The open rear end of a motor sleeve, Ø145.06 inside and Ø160 outside, with four M4 threads on Ø153 from 0°, needs a carrier for the shaft's 55 x 72 x 9 bearing and for an 8 N m brake. With that end as zero and rearward positive, the bearing starts at −3 and wants a 1 mm wave spring behind it, the windings end at −6, and the Ø108 brake stands at +9 on three M4 screws (Ø99, from 60°). A cup with a Ø141 bore and Ø145 outside lands at +7, pulled down by three M4 screws (Ø122, from 48°). Four motor leads, 5.9 mm thick at radius 61, pass at 72°, 104°, 136° and 198° with lugs and plug already fitted; 400 a year.

Everything here must be concentric with the shaft, so I turn the seat from 6061-T6 and add holes and slots on the mill.

A 3 mm spigot of Ø145 centres it in the sleeve. The bearing pocket is 10 mm deep, 9 for the bearing and 1 for the spring, and ends in a lip bored to Ø62. The front face stays 3 mm clear of the windings.

Finished leads can't be threaded through round holes, because their lugs are wider than the wire. Four slots, 7 mm wide and open at the rim, let them be laid in from the side. They reach in to radius 57, which leaves 1 mm on the inner side of each lead.

At the rear, a land of Ø140.88 and 2 mm height centres the cup. The threads for brake and cup run through the full 12 mm. In a stop each brake screw sees only 8 / (3 × 0.0495) = 54 N.

The model, in build123d:

```python
"""Rear seat 40. Its four slots are open at the rim, so that the stator's finished leads, with their lugs and plug, are laid in from the side.
The sleeve's open end, the brief's zero, lies at z = 123 here, and +z is rearward."""

import math
from types import SimpleNamespace
from typing import NamedTuple
from build123d import *

LEAD = 0.5              # lead-in chamfer
PILOT = 0.12            # off a large spigot in a milled or thin-walled seat
TIGHT = 0.02            # on the bearing's pocket, so that the outer ring slides in and is held by retaining compound
SEAM = 1.5              # between a housing and the socket that it turns
BAND_GAP = 0.3
PITCH = {3: 0.5, 4: 0.7, 5: 0.8, 6: 1, 8: 0.5, 10: 1.5, 12: 1.5, 13.16: 1.337, 20: 1.5}   # 8 is the mounting thread of an M8 panel socket, 13.16 is G1/4
CLEARANCE = {3: 3.4, 4: 4.5, 5: 5.5, 6: 6.6, 10: 11}
JOINT_SIZES = dict(
    size=(40, 32, 25),                  # names the joint and its pieces
    gear_size=(45, 32, 25),             # of the hat-type strain wave gear: the largest that each barrel takes
    screw=(6, 5, 4),
    gear_d=(190, 142, 110), gear_circle=(180, 132, 102), gear_screw=(60, 50, 40), gear_screws=(18, 12, 12),
    dowel=(20, 16, 12), dowel_angles=((100, 260), (90, 240), (90, 240)),   # uneven, so that the drive goes in one way only
    mouth=(188, 156, 118), gear_seat=(192, 145, 113),   # the housing's front as it is cast, and as it is milled for the gear
    ring_d=(155, 110, 85), ring_circle=(140, 100, 77), ring_w=(19, 14, 12), ring_screw=(40, 30, 25),
    pitch_d=(114, 82, 64), hat_w=(4, 4, 3.5),
    race_z=(11, 8, 7), race_d=(160, 115, 89), race_w=(35, 26, 22), roller=(8, 6, 4),
    flange_d=(186, 150, 112), band_d=(198, 162, 122), socket=(22, 19, 16), seam_screw=(16, 16, 12), seam_screws=(24, 20, 12),
    band_stretch=(2, 2.5, 2.5),         # by which the seam band is smaller than its seat
    casing_d=(161, 121, 93), adapter_w=(9, 7, 5.5), ledge_w=(12, 11, 9),
    stator_d=(145, 105, 80), stator_bore=(90, 64, 50), stack=(40, 26, 16), winding=(8, 7, 6),
    shaft_bore=(42, 30, 24), cam_seat=(50, 38, 30), rotor_seat=(60, 43, 38), collar=(64, 48, 43),
    clip_groove=((47, 2.15), (36, 1.85), (28.6, 1.6)), clip_edge=(4.5, 3, 2.1), clip=((2, 5), (1.75, 4), (1.5, 3.5)),   # DIN 471; clip: its thickness and depth
    bearing=((55, 72, 9), (40, 52, 7), (35, 47, 7)), bearing_name=(6811, 6808, 6807),
    seal=((55, 68, 8), (40, 52, 7), (35, 45, 5)), inner_seal=((45, 52, 4), (35, 42, 4), (28, 35, 4)),
    seat_w=(9, 8, 7), seat_screw=(4, 4, 3), seat_screw_length=(16, 16, 12), plate_screw=(55, 50, 50),
    brake_d=(108, 86, 64), brake_w=(24, 19, 19), brake_screw=(30, 25, 25),
    tube_d=(40, 28, 22), tube_bore=(30, 20, 15), tube_seat=(35, 25, 19), nut=(41, 30, 24), nut_pitch=(1.5, 1.5, 1),
    tail=((35, 47, 7), (25, 37, 7), (20, 32, 7)), tail_name=(6807, 6805, 6804),
    encoder_d=(70, 56, 44),
    board_d=(140, 116, 100), post_circle=(122, 92, 70), terminal_r=(61.5, 51, 43), terminal_hole=(4.3, 3.2, 3.2),
    pad=((18, 20), (15, 12), (15, 12)), pad_r=(45, 38.5, 30.5),   # the thermal pad under each half bridge
    bus_plugs=((29, 44), (24, 44), (21, 33)),   # x of the inner and the outer bus socket on the board
    control_plugs=(((29, 12), (44, 12)), ((29, 12), (44, 12)), ((21, 11), (32, 22))),
    beside=(86, 69.5, 48.5),            # where the harness comes down beside the motor
    wire=(4, 2.4, 2.4), phase_wire=(4.5, 3, 2.4), amps=(71, 33, 20),   # wire: the bus in the joint's hollow shaft
    slack=(9, 6, 4),                    # how far the wires wave to each side in it
)
DIAPHRAGM, DIAPHRAGM_GAP = 0.8, 1.2   # of the flexspline, and its room to wave in
WEB_W = 4
NUT_W = 4
CAM_PLAY = 0.03                       # between the wave generator and its retaining ring
LAND = 2
SKIRT_WALL = 2
PLATE_W = 9
SPACER = 3
ENCODER_W = 5
READER_DEPTH = 8
READER_GAP = 0.5
POST_ANGLE, PLATE_SCREW_ANGLE, BRIDGE_ANGLE, BRIDGE_STEP = 60, 48, 120, 32
BRIDGE_ANGLES = [BRIDGE_ANGLE + k * BRIDGE_STEP for k in (-1, 0, 1)]
PHASE_ANGLES = [angle - BRIDGE_STEP / 2 for angle in BRIDGE_ANGLES]
THERMISTOR_ANGLE, MOTOR_READER_ANGLE, BRAKE_LEAD_ANGLE, OUTPUT_READER_ANGLE = SIGNAL_ANGLES = 198, 222, 247, 272
STATOR_LEAD_ANGLES = *PHASE_ANGLES, THERMISTOR_ANGLE
NOTCH_DEPTH = 9
NOTCH_WIDTH = 7


def joint_size(column):
    """One column of the table, with its levels: z runs from the housing's front face toward its cap."""
    s = SimpleNamespace(**{name: values[column] for name, values in JOINT_SIZES.items()})
    s.flange_z = -SEAM - s.socket
    s.band_w = s.socket + SEAM - BAND_GAP
    s.ring_z = s.race_z - s.ring_w
    s.floor_z = s.ring_z - 1
    s.shoulder_z = s.floor_z - s.inner_seal[2]
    s.nose_z = s.shoulder_z + 0.7
    s.web_z = s.shoulder_z - WEB_W
    s.tip_z = s.web_z - NUT_W - 1.2
    s.clip_z = s.ring_z + 1 + s.clip_edge
    s.cam_z = s.clip_z + s.clip[0] + CAM_PLAY
    s.hat_z = s.race_z + s.race_w
    s.gear_z = s.hat_z + s.hat_w
    s.pilot_z = s.hat_z + DIAPHRAGM + DIAPHRAGM_GAP
    s.ledge_z = s.gear_z + s.adapter_w
    s.front_bearing_z = s.ledge_z - s.bearing[2]
    s.seal_z = s.front_bearing_z - 2 - s.seal[2]
    s.stack_z = s.ledge_z + 2 + s.winding
    s.casing_z = s.stack_z + s.stack + s.winding + 6
    s.rear_bearing_z = s.casing_z - 3
    s.brake_z = s.casing_z + s.seat_w
    s.rim_z = s.brake_z - LAND
    s.hub_z = s.brake_z + s.brake_w + 1
    s.motor_ring_z = s.hub_z + ENCODER_W
    s.output_ring_z = s.motor_ring_z + ENCODER_W + 2
    s.plate_z = s.output_ring_z + ENCODER_W + 2
    s.tail_z = s.plate_z + s.tail[2]
    s.grip_z = s.tail_z + 1
    s.deck_z = s.plate_z + PLATE_W
    s.board_z = s.deck_z + SPACER
    s.hub_seat = s.bearing[0] - 2
    s.encoder_seat = s.hub_seat - 4
    s.skirt_bore = s.stator_d - 2 * SKIRT_WALL
    s.grip_collar = s.tube_bore + 2 * SKIRT_WALL
    s.sleeve_bore = s.tube_bore - 1
    s.phase_r = s.post_circle / 2
    s.reader_r = s.encoder_d / 2 + READER_GAP + READER_DEPTH / 2
    s.lead_r = s.board_d / 2 - NOTCH_DEPTH / 2
    s.face_rings = s.race_d + 3, s.pitch_d + 3
    return s


LARGE, MEDIUM, SMALL = map(joint_size, range(3))


def polar(r, angle, z=0):
    return Vector(r * math.cos(math.radians(angle)), r * math.sin(math.radians(angle)), z)


def half_section(*corners, plane=Plane.XZ):
    """The sketch of a turned shape, from corners (diameter, z); a third number rounds the corner or, if negative, chamfers it."""
    with BuildSketch() as sketch:
        Polygon(*[(c[0] / 2, c[1]) for c in corners], align=None)
        for d, z, edge in (c for c in corners if len(c) == 3 and c[2]):
            corner = sketch.vertices().sort_by_distance((d / 2, z, 0))[0]
            fillet(corner, edge) if edge > 0 else chamfer(corner, -edge)
    return plane * sketch.sketch


def circle_of(d, count, z, start=0, down=False):
    """Places on a bolt circle; their z points out of the face."""
    return [Pos(polar(d / 2, start + k * 360 / count, z)) * Rot(180 * down, 0, 0) for k in range(count)]


class Holes(NamedTuple):
    """Like holes. depth is that of the thread or the full diameter; a head without head_depth is a countersink."""
    places: list
    d: float
    depth: float
    kind: str = "drilled"   # or tapped, reamed
    blind: bool = False
    head: float = 0
    head_depth: float = 0
    above: float = 1        # metal that may stand over the face

    @property
    def drill_d(self):
        return round({"tapped": self.d - PITCH.get(self.d, 0), "reamed": self.d - 0.2}.get(self.kind, self.d), 1)

    @property
    def drill_depth(self):
        return self.depth + self.blind * {"tapped": 3 * PITCH.get(self.d, 0), "reamed": 1}.get(self.kind, 0)

    def at(self, place):
        return self._replace(places=[place * p for p in self.places])


def hole_shape(h):
    mouth = [(h.d, h.above)]
    if h.head:
        mouth = [(h.head, h.above), (h.head, -h.head_depth), (h.d, -h.head_depth or (h.d - h.head) / 2)]
    floor = [(0, -h.depth)]
    if h.blind:
        run_out = [(h.drill_d, -h.depth), (h.drill_d, -h.drill_depth)] if h.kind != "drilled" else []
        floor = [*run_out, (0, -h.drill_depth - 0.3 * h.drill_d)]
    with BuildPart() as shape:
        revolve(half_section((0, h.above), *mouth, (h.d, -h.depth), *floor), Axis.Z)
    return shape.part


def drill(*groups):
    for holes in groups:
        shape = hole_shape(holes)
        with Locations(*holes.places):
            add(shape, mode=Mode.SUBTRACT)


def brake_circle(s):
    return s.brake_d - 2 * s.seat_screw - 1


def seat_holes(s):
    """Its own screws, and those of the brake and of the cup."""
    through = s.brake_z - s.rear_bearing_z + 1
    return (Holes(circle_of((s.casing_d + s.stator_d) / 2, 4, s.rim_z), CLEARANCE[s.seat_screw], s.seat_w - LAND + 1),
            Holes(circle_of(brake_circle(s), 3, s.brake_z, POST_ANGLE), s.seat_screw, through, "tapped"),
            Holes(circle_of(s.post_circle, 3, s.brake_z, PLATE_SCREW_ANGLE), s.seat_screw, through, "tapped"))


def notches(r, width=NOTCH_WIDTH, angles=(*PHASE_ANGLES, *SIGNAL_ANGLES)):
    """The slots through which the leads pass the seat, from radius r outward."""
    with BuildSketch() as sketch:
        with Locations(*[Rot(0, 0, angle) * Pos(r + 15, 0) for angle in angles]):
            RectangleRounded(30, width, 3)
    return sketch.sketch


def window_r(s):
    return s.phase_r - 4


s = LARGE

(d, outside, width), z, land = s.bearing, s.rear_bearing_z, s.skirt_bore - PILOT
with BuildPart() as seat:
    revolve(half_section((outside + TIGHT, z, -LEAD), (s.stator_d, z, -0.3), (s.stator_d, s.casing_z), (s.casing_d - 1, s.casing_z), (s.casing_d - 1, s.rim_z, -0.3),
                         (land, s.rim_z), (land, s.brake_z, -0.3), (d + 7, s.brake_z), (d + 7, z + width + 1), (outside + TIGHT, z + width + 1)), Axis.Z)
    extrude(Plane.XY.offset(z) * notches(window_r(s), angles=STATOR_LEAD_ANGLES), s.brake_z - z, mode=Mode.SUBTRACT)
    drill(*seat_holes(s))

result = seat.part
```
